Each motor has four carbon brushes, and each brush needs a part that guides it toward the commutator and backs its spring: 160 a year. Origin: the motor's axis on a flat insulating plate; x runs outward along the brush, z away from the plate.

- Brush: 7 mm wide, 11 mm high, 17 mm long, sliding on the plate along x. Its long edges are chamfered 0.5 mm, which clears inside bends of 0.5 mm radius.
- Commutator: radius 15 mm, live.
- Spring: 6 mm across, 8 mm long when fitted, behind a new brush whose back is at x = 31.6 mm. It pushes with 2.7 N.
- A 1.6 mm copper pigtail leaves the brush's far side (away from the plate) at x = 28.6 mm, moves inward 8 mm with wear, and is pulled out to 30.6 mm for assembly.
- Two 2 mm rivets at x = 32.1 mm, y = ±7.75 mm.
- Housing wall at radius 43 mm.
- Brushes are changed with the armature and its commutator taken out, and this part left in place. Carbon dust, warm air.

The plate already forms one side, so the part is a channel over the brush: a roof and two walls. Inside it measures 7.3 × 11.3 mm, which leaves the brush 0.3 mm of play in width and in height.

I chose 0.5 mm brass, which folds easily, slides well against carbon and doesn't rust. It is laser-cut flat and formed over a mandrel, so the mandrel sets the inside width.

The channel starts at x = 17.5 mm, 2.5 mm off the commutator, and supports the brush close to its working end. At the far end a 6 mm wide tab folds down at x = 39.6 mm, exactly 8 mm behind a new brush, as the spring's stop.

A 2.4 mm slot in the roof lets the pigtail travel. It is open at the mouth, so brush and pigtail come out that way. Two feet, 9 mm long, take the rivets. Elsewhere the walls end 1.5 mm above the plate.

CAD program (FreeCAD, mm):

```python
"""Brush guide."""

import math
import FreeCAD as App
import Part
from FreeCAD import Vector

COMMUTATOR_D = 30
BRUSH_W, BRUSH_H, BRUSH_L, BRUSH_PLAY = 7, 11, 17, 0.15
BRUSH_SPRING_L = 8
BRUSH_BACK_R = math.sqrt(COMMUTATOR_D**2 - BRUSH_W**2) / 2 + BRUSH_L
SPRING_SEAT_R = BRUSH_BACK_R + BRUSH_SPRING_L
PIGTAIL_R = BRUSH_BACK_R - 3
BRUSH_LIFT = 2
KEEPER_R = PIGTAIL_R + BRUSH_LIFT
GUIDE_T, GUIDE_BEND_R, GUIDE_START_R = 0.5, 0.5, 17.5
GUIDE_FOOT_L, GUIDE_ACROSS, GUIDE_STOP_W, GUIDE_CLEAR, GUIDE_SLOT_W = 9, 22, 6, 1.5, 2.4
RIVET_HOLE = 2.1
RIVET_CIRCLE_R = 33
RIVET_PITCH = 15.5
RIVET_R = math.sqrt(RIVET_CIRCLE_R**2 - RIVET_PITCH**2 / 4)


def polar(radius, angle, x=0):
    return (x + radius * math.cos(math.radians(angle)), radius * math.sin(math.radians(angle)))


RIVET_ANGLE = math.degrees(math.atan(RIVET_PITCH / 2 / RIVET_R))


def rivet_holes(poles):
    return [polar(RIVET_CIRCLE_R, a + side * RIVET_ANGLE) for a in poles for side in (-1, 1)]


GUIDE_W, GUIDE_H = BRUSH_W + 2 * BRUSH_PLAY, BRUSH_H + 2 * BRUSH_PLAY
GUIDE_END_R = SPRING_SEAT_R - GUIDE_BEND_R - 1


def guide_slot():
    r = GUIDE_SLOT_W / 2
    a, b = Vector(GUIDE_START_R, -r, GUIDE_H), Vector(KEEPER_R, -r, GUIDE_H)
    c, d = Vector(KEEPER_R, r, GUIDE_H), Vector(GUIDE_START_R, r, GUIDE_H)
    end = Part.Arc(b, Vector(KEEPER_R + r, 0, GUIDE_H), c)
    edges = [Part.LineSegment(a, b), end, Part.LineSegment(c, d), Part.LineSegment(d, a)]
    return Part.Face(Part.Wire([e.toShape() for e in edges]))


def bent_corner(origin, across, along, high, toward):
    """An L of guide strip, upright in the plane of across and Z: its inside corner at the origin, legs of these lengths toward these signs."""
    u, v = toward
    r_in, r_out = GUIDE_BEND_R, GUIDE_BEND_R + GUIDE_T

    def at(a, h):
        return origin + across * (u * a) + Vector(0, 0, v * h)

    def middle(radius):
        m = GUIDE_BEND_R - radius * math.sqrt(0.5)
        return at(m, m)

    p = [
        at(along, 0), at(r_in, 0), at(0, r_in), at(0, high),
        at(-GUIDE_T, high), at(-GUIDE_T, r_in), at(r_in, -GUIDE_T), at(along, -GUIDE_T),
    ]
    edges = [
        Part.LineSegment(p[0], p[1]),
        Part.Arc(p[1], middle(r_in), p[2]),
        Part.LineSegment(p[2], p[3]),
        Part.LineSegment(p[3], p[4]),
        Part.LineSegment(p[4], p[5]),
        Part.Arc(p[5], middle(r_out), p[6]),
        Part.LineSegment(p[6], p[7]),
        Part.LineSegment(p[7], p[0]),
    ]
    return Part.Face(Part.Wire([e.toShape() for e in edges]))


X, Y = Vector(1, 0, 0), Vector(0, 1, 0)

roof_and_wall = bent_corner(
    Vector(GUIDE_START_R, GUIDE_W / 2, GUIDE_H), Y, GUIDE_W / 2, GUIDE_H - GUIDE_CLEAR, (-1, -1)
).extrude(X * (GUIDE_END_R - GUIDE_START_R))
foot = bent_corner(
    Vector(RIVET_R - GUIDE_FOOT_L / 2, GUIDE_W / 2 + GUIDE_T, GUIDE_T),
    Y, (GUIDE_ACROSS - GUIDE_W) / 2 - GUIDE_T, GUIDE_CLEAR, (1, 1)
).extrude(X * GUIDE_FOOT_L)
half = roof_and_wall.fuse(foot).removeSplitter()
guide = half.fuse(half.mirror(Vector(0, 0, 0), Y)).removeSplitter()

stop = bent_corner(
    Vector(SPRING_SEAT_R, -GUIDE_STOP_W / 2, GUIDE_H),
    X, SPRING_SEAT_R - GUIDE_END_R, GUIDE_H - GUIDE_CLEAR, (-1, -1)
).extrude(Y * GUIDE_STOP_W)
guide = guide.fuse(stop).removeSplitter()

guide = guide.cut(guide_slot().extrude(Vector(0, 0, GUIDE_T)))
for x, y in rivet_holes([0]):
    guide = guide.cut(Part.makeCylinder(RIVET_HOLE / 2, GUIDE_H, Vector(x, y, -1)))

result = guide.removeSplitter()
Part.show(result)
```
